Please design the seal for a bolted steel lid on a dry valve room. It must keep out water at 30 m and survive oil mist and drips from inside, at −20 to 60 °C.

The groove is a rectangular ring. Its inner wall measures 446 × 703 mm over the outside, with 6 mm corners; its outer wall is an opening of 472 × 729 mm with 10 mm corners, so the width is 13 mm. The lid stops 6 mm above the groove's floor, pulled down by eighteen M8 bolts outside the groove. Water comes from the outer side. The lid is opened for service, so the seal must lift out whole. Thirty a year, plus spares.

Oil on one side and water on the other call for NBR. A closed ring cut from sheet has no glued joint to leak, and a water jet needs no die at this volume. A laser would char the edges of 8 mm NBR and give off toxic fumes.

The section is 8 × 8 mm. Closing it to 6 mm squeezes it by a quarter. Rubber keeps its volume, so the 64 mm² section spreads to about 10.7 mm wide; the groove offers 13 × 6 = 78 mm², and the lid can reach its stop.

The ring lies 0.3 mm off the inner wall, at 446.6 × 703.6 mm inside. Water pushes it inward, so it starts close to the wall that will hold it, and the free 4.7 mm lies outside for it to spread into. Its inner corners have the wall's 6 mm radius, and the outer ones 14 mm, which keeps the strip 8 mm wide round the bend.

CAD program (build123d, mm):

```python
"""Lid gasket. Lies round the keeper, which is the groove's inner wall, inside the bolts, and spreads outward.
The groove lies on a frame of flat steel bars under the lid, BAR_W wide; z = 0 is its floor."""

from build123d import *

THIN = 6
BODY_REAR = 772
GASKET_T = 8
GASKET_W = 8
KEEPER_W = 8
BAR_W = 50
BAR_HALF = 265
BAR_FRONT = -21
BAR_REAR = BODY_REAR - THIN


def on_bars(inset, w, outer_r, inner_r):
    """A frame w wide, so far inside the outer edges of the lid's bars."""
    with BuildSketch() as frame:
        with Locations((0, (BAR_FRONT + BAR_REAR) / 2)):
            for less, r, mode in ((inset, outer_r, Mode.ADD), (inset + w, inner_r, Mode.SUBTRACT)):
                RectangleRounded(2 * (BAR_HALF - less), BAR_REAR - BAR_FRONT - 2 * less, r, mode=mode)
    return frame.sketch


with BuildPart() as gasket:
    extrude(on_bars(BAR_W - KEEPER_W - 0.3 - GASKET_W, GASKET_W, GASKET_W + 6, 6), amount=GASKET_T)

result = gasket.part
```
